- Closes the underside of a small tracked robot and carries its battery and circuit board; it comes off for service.
- Datum: middle of its upper face; x along, y across.
- Side flanges bear on it from y ±50 to ±64, with M3 threads at (±40, ±55).
- The end covers leave 150 mm between them, x ±75. Their undersides lie 1.5 mm below the datum, and apart from screw heads nothing here should hang lower.
- Board, 82 x 66 mm, centred at x 32.5: four flush press-in standoffs with 4.2 mm shanks at x 4.5 and 68.5, y ±28. It gets warm and needs air from below.
- Battery at x −43, held by two flush press-in M3 studs at x −67.5 and −18.5, y 0.
- Load: about 0.1 kg, and 20 N in a knock.
- 3,000 a year, dry and dusty rooms.

Nothing here needs a fold, so the plate stays flat: 5052 aluminium, laser-cut and powder-coated, 149.4 x 128 mm. That leaves 0.3 mm to each end cover.

It is 1.2 mm thick. In a 20 N knock, a 50 mm wide strip across the 110 mm between the screws bends about 1.1 mm where it is whole, about 1.6 mm at the five slots under the board, which leave 34 mm of its width, and about 2.1 mm at the octagonal opening, where 22 mm is left. There the stress is highest, some 105 MPa, and the sheet yields at about 190, so all three spring back. A 1.5 mm plate would weigh some 14 g more for no need, and at 1.2 the underside stays 0.3 mm above that of the end covers.

Four 3.4 mm holes pass the M3 screws. The standoffs get 4.2 mm holes and the studs 3 mm ones, since both are pressed in flush and leave nothing to catch on the ground.

Under the board, five slots 80 mm long at 8 mm pitch let air in, with a longer slot and an octagonal opening beside them. All slots are 3.2 mm wide.

The model, in CadQuery:

```python
"""Floor plate. Its origin is the middle of its underside, so the brief's datum lies at z = 1.2."""

import cadquery as cq

FLOOR_T = 1.2
HULL_W = 128
SEAM_X = 75
SEAM_GAP = 0.3
FLOOR_SCREW_X = 40
M3_CLEAR = 3.4
LOWER_SCREW_Y = 55
CLINCH_HOLE = 4.2
SLOT_W = 3.2
OCTAGON, OCTAGON_AT, OCTAGON_CORNER = (19.5, 34), (11.5, 1), 4.5
# x, from y, to y
FLOOR_SLOTS = ((-4.5, -46.5, 45), *((x, -40, 40) for x in range(28, 61, 8)))  # air for the board
BOARD_X = 32.5
BOARD_HOLES = [(x, y) for x in (-28, 36) for y in (-28, 28)]
CLAMP_STUD_D = 3
BATTERY_X = -43
CLAMP_STUD_X = 24.5


def pair(x, y):
    return (x, y), (x, -y)


FLOOR_SCREWS = [*pair(-FLOOR_SCREW_X, LOWER_SCREW_Y), *pair(FLOOR_SCREW_X, LOWER_SCREW_Y)]
STANDOFFS = [(BOARD_X + x, y) for x, y in BOARD_HOLES]
CLAMP_STUDS = [(BATTERY_X + x, 0) for x in (-CLAMP_STUD_X, CLAMP_STUD_X)]


def make_floor():
    # Screwed on from below, it carries the board and the battery
    floor = (
        cq.Workplane("XY")
        .rect(2 * (SEAM_X - SEAM_GAP), HULL_W)
        .extrude(FLOOR_T)
        .edges("|Z")
        .fillet(1)
    )
    octagon = (
        cq.Workplane("XY", origin=(*OCTAGON_AT, 0))
        .rect(*OCTAGON)
        .extrude(FLOOR_T)
        .edges("|Z")
        .chamfer(OCTAGON_CORNER)
    )
    floor = floor.cut(octagon)
    for x, y0, y1 in FLOOR_SLOTS:
        slot = (
            cq.Workplane("XY")
            .pushPoints([(x, (y0 + y1) / 2)])
            .slot2D(y1 - y0, SLOT_W, 90)
            .extrude(FLOOR_T)
        )
        floor = floor.cut(slot)
    for spots, d in ((FLOOR_SCREWS, M3_CLEAR), (STANDOFFS, CLINCH_HOLE), (CLAMP_STUDS, CLAMP_STUD_D)):
        floor = floor.cut(cq.Workplane("XY").pushPoints(spots).circle(d / 2).extrude(FLOOR_T))
    return floor


result = make_floor()
```
